Between a pipette's volume knob and its screw sits a sleeve that also drives the counter. Heights are from the floor of a 9.7 mm chassis cup, 4.5 mm deep, on which it rests.

- **Lift:** 2 mm with the knob, ended by a chassis ledge at 16.2 mm, 7.45 mm off the axis. The sleeve must tilt in sideways under that ledge.
- **Screw:** a 5.5 mm hexagon, 20.5 mm long. Its lower end climbs from 0 to 16 mm over the range, and it must turn with the sleeve, lifted or not.
- **Counter:** an 8-tooth idler, module 0.5, profile shift +0.4, 9.5 mm off the axis, toothed from 4.1 to 10.7 mm. Above these teeth, up to 12.4 mm, it bears a gear 8.9 mm across, which the sleeve must clear. The idler makes 3.75 turns to one.
- **Lock spring:** 14.6 mm outside; presses down from 14.2 mm.
- **Knob:** starts at 14.2 mm. Its 9.2 mm bore has two 2.1 mm slits and, at right angles, two windows 3 mm wide, 16.15 to 18.35 mm up.

Torque 28 N·mm; steam at 121 °C; 10,000 a year.

The screw's hexagon climbs until its lower end is 16 mm up, so the sleeve can only grip it above that height. The hexagonal hole is therefore just the top 3 mm, from 16.2 to 19.2 mm. At the lowest setting with the knob lifted, 2.3 mm still engage. Below it the bore is round and clears the hexagon's corners.

A ratio of 3.75 to the 8-tooth idler takes 30 teeth. They are 3 mm wide and start at 5.3 mm, so they stay within the idler's teeth through the 2 mm lift.

The flange is 16.4 mm across. It seats the lock spring and catches the ledge by 0.75 mm. At the foot, a short land 9.6 mm across runs in the cup. Above it the waist is relieved to 9 mm, so the sleeve can tilt in.

On the spigot, two keys take the knob's torque and two barbs hold it. PVDF runs smoothly in the cup and stands steam. Injection moulding forms gear, hexagon and barbs in one piece.

The model, in build123d:

```python
"""Adjustment sleeve."""

from math import acos, cos, degrees, pi, radians, sin, tan
from build123d import *

UP = (Align.CENTER, Align.CENTER, Align.MIN)
CUT, KEEP = Mode.SUBTRACT, Mode.INTERSECT
HEX_AF = 5.5
NUT_TOP = 57.5
WAIST_R = 4.8
DRIVE_Z = 62.8
DRIVE_T = 3
SLEEVE_H, SLEEVE_R, SLEEVE_FLANGE, SPIGOT_D, SPIGOT_L = 14.2, 8.2, 1.5, 9, 5
BARB_Z = 2
BARB_W = 2.4
BARB_H = 2
MODULE = 0.5
DRIVE_TEETH = 30
WHEEL_TEETH = 20
PINION_TEETH = 8
SHIFT = 0.4
COUNTER = Vector(12.5, 0)
DRIVE_CENTRES, CARRY_CENTRES = MODULE * (DRIVE_TEETH + PINION_TEETH) / 2, MODULE * (WHEEL_TEETH + PINION_TEETH) / 2
DRIVE_ANGLE = degrees(acos((COUNTER.X ** 2 + DRIVE_CENTRES ** 2 - CARRY_CENTRES ** 2) / (2 * COUNTER.X * DRIVE_CENTRES)))


def turned(*points, mode=Mode.ADD):
    """Revolves an outline of (radius, height) about z."""
    with BuildSketch(Plane.XZ) as outline:
        Polygon(*points, align=None)
    return revolve(outline.sketch, Axis.Z, mode=mode)


def across(*points, width=60, plane=Plane.XZ, mode=Mode.ADD):
    """Extrudes an outline to both sides of its plane."""
    with BuildSketch(plane) as outline:
        Polygon(*points, align=None)
    return extrude(outline.sketch, width / 2, both=True, mode=mode)


def gear(teeth, addendum=1.0, keep=None, shift=0, gap_at=0, thin=0.07):
    """A 20 degree involute outline with a gap at that angle; thin: backlash; keep: the teeth that are there."""
    pitch = MODULE * teeth / 2
    base, root, tip = pitch * cos(radians(20)), pitch + (shift - 1.25) * MODULE, pitch + (shift + addendum) * MODULE
    involute = lambda r: tan(acos(base / r)) - acos(base / r)
    half = lambda r: ((pi / 2 + 2 * shift * tan(radians(20))) * MODULE - thin) / (2 * pitch) + involute(pitch) - involute(max(r, base))
    start = max(base, root)
    flank = [(r * cos(half(r)), r * sin(half(r))) for r in (root - 0.2, start, (start + tip) / 2, tip)]
    other = [(x, -y) for x, y in flank]
    with BuildSketch() as tooth:
        with BuildLine():
            Polyline(flank[1], flank[0], other[0], other[1])
            ThreePointArc(*other[1:])
            Line(other[3], flank[3])
            ThreePointArc(*flank[:0:-1])
        make_face()
    with BuildSketch() as outline:
        Circle(root)
        add([tooth.sketch.rotate(Axis.Z, gap_at + (k + 0.5) * 360 / teeth) for k in keep or range(teeth)])
    return outline.sketch


top, r, drive, flange, barb = SLEEVE_H + SPIGOT_L, SPIGOT_D / 2, DRIVE_Z - NUT_TOP, SLEEVE_H - SLEEVE_FLANGE, SLEEVE_H + BARB_Z
with BuildPart() as p:
    turned((0, barb), (r + 0.5, barb), (r + 0.5, barb + 0.4), (r - 0.1, barb + BARB_H), (0, barb + BARB_H))
    Box(BARB_W, 20, top, align=UP, mode=KEEP)
    turned((0, 0), (WAIST_R - 0.2, 0), (WAIST_R, 0.2), (WAIST_R, 1.2), (WAIST_R - 0.3, 2), (WAIST_R - 0.3, drive), (WAIST_R, drive),  # relieved, to tilt in under the ledge
           (WAIST_R, flange), (SLEEVE_R, flange), (SLEEVE_R, SLEEVE_H), (r + 0.06, SLEEVE_H), (r, top), (0, top))
    with BuildSketch(Plane.XY.offset(drive)):
        add(gear(DRIVE_TEETH, shift=-SHIFT, gap_at=DRIVE_ANGLE))
    extrude(amount=DRIVE_T)
    across((-5.7, SLEEVE_H), (5.7, SLEEVE_H), (5.6, SLEEVE_H + 3), (-5.6, SLEEVE_H + 3), width=2)
    turned((0, 0), (3.55, 0), (3.38, top - 3), (0, top - 3), mode=CUT)
    with BuildSketch():
        RegularPolygon(HEX_AF / 2 + 0.06, 6, major_radius=False)
    extrude(amount=top, mode=CUT)

result = p.part
```
